Needed: the pin that holds a drive's ball joint in a fork, at fourteen places on each walking exoskeleton, so 280 a year.

- Fork, in aluminium: 32 mm wide outside, slot 18.1 mm, 10 mm bores through both cheeks.
- Ball: 18 mm wide, bore 10 mm. It must not rattle on the pin.
- Force across the pin: 4.7 kN steady, 7 kN peak, reversing as the user walks.
- A standard M8 locknut, 9.2 mm high, closes the far side.
- The fitter pushes the pin in from one side and holds it with a 14 mm spanner. Space beyond the fork is tight on the head's side: 5 mm.
- Drives are taken out for service, so the pin must come out undamaged.

Bending sets the strength. Half of 7 kN acts about 8 mm from its support in the cheek, which makes 28 N m, and on a 10 mm pin that is 285 MPa, reversing. I use 42CrMo4, hardened, and grind it to 9.98 mm so that it slides in by hand without rattling.

It is turned from 14 mm hexagon bar, so the head needs no milling. The head is 3 mm high, within the 5 mm available. A small groove beneath it lets the grinding wheel run out.

The ground length ends 2.5 mm short of the fork's far face. There the pin steps down to the M8 thread, so the nut can pull up on the cheek. The far cheek still has 4.5 mm of full diameter: 3,500 N over 44.5 mm² is 79 MPa, which aluminium stands. The thread reaches 10 mm past the fork, enough for the locknut, and its tapered tip finds the bores.

The model, in build123d:

```python
"""Clevis pin."""

import math
from build123d import *

RELIEF = 1
SLIP = 0.02
EYE_BORE = 10
BALL_NECK = 13
CLEVIS_W = 32
PIN_HEX, PIN_HEAD_H, PIN_THREAD = 14, 3, 10


def closed(arcs):
    """The face inside a chain of corners, each one point or an arc's three, joined by lines."""
    edges = []
    for arc, following in zip(arcs, arcs[1:] + arcs[:1]):
        if len(arc) == 3:
            edges.append(Edge.make_three_point_arc(*arc))
        if (following[0] - arc[-1]).length > 1e-6:
            edges.append(Edge.make_line(arc[-1], following[0]))
    face = Face(Wire(edges))
    return face if face.normal_at().Z > 0 else -face


def outline(corners):
    """A polygon of (x, y) or (x, y, corner radius)."""
    points, arcs = [Vector(c[0], c[1]) for c in corners], []
    for k, (p, corner) in enumerate(zip(points, corners)):
        radius = corner[2] if len(corner) > 2 else 0
        a, b = (points[k - 1] - p).normalized(), (points[(k + 1) % len(points)] - p).normalized()
        half = math.acos(max(-1, a.dot(b))) / 2
        reach = radius / math.tan(half)
        arcs.append([p + a * reach, p + (a + b).normalized() * (radius / math.sin(half) - radius), p + b * reach] if radius else [p])
    return closed(arcs)


def turned(profile):
    """A body of revolution about z, from corners (diameter, z)."""
    with BuildPart() as part:
        with BuildSketch(Plane.XZ):
            add(outline([(d / 2, *rest) for d, *rest in profile]))
        revolve(axis=Axis.Z)
    return part.part


def eye_pin_profile(grip):
    """From the threaded tip to the head, which bears on z = 0."""
    return [(6.4, -grip - PIN_THREAD), (8, 0.8 - grip - PIN_THREAD), (8, 2 - grip), (EYE_BORE - 1, 2 - grip), (EYE_BORE - SLIP, 2.5 - grip), (EYE_BORE - SLIP, 0)]


def relief(d, z, width=RELIEF):
    """The corners of the round groove in which a grinding wheel or a thread runs out, below a shoulder at z."""
    return [(d, z - width), (d - width, z - width, width / 2), (d - width, z, width / 2)]


grip = CLEVIS_W

*shank, shoulder = eye_pin_profile(grip)
with BuildPart() as part:
    add(turned([(0, -grip - PIN_THREAD), *shank, *relief(*shoulder), (BALL_NECK, 0), (BALL_NECK, PIN_HEAD_H), (0, PIN_HEAD_H)]))
    with BuildSketch():
        RegularPolygon(PIN_HEX / 2, 6, major_radius=False)
    extrude(amount=PIN_HEAD_H)

result = part.part
```
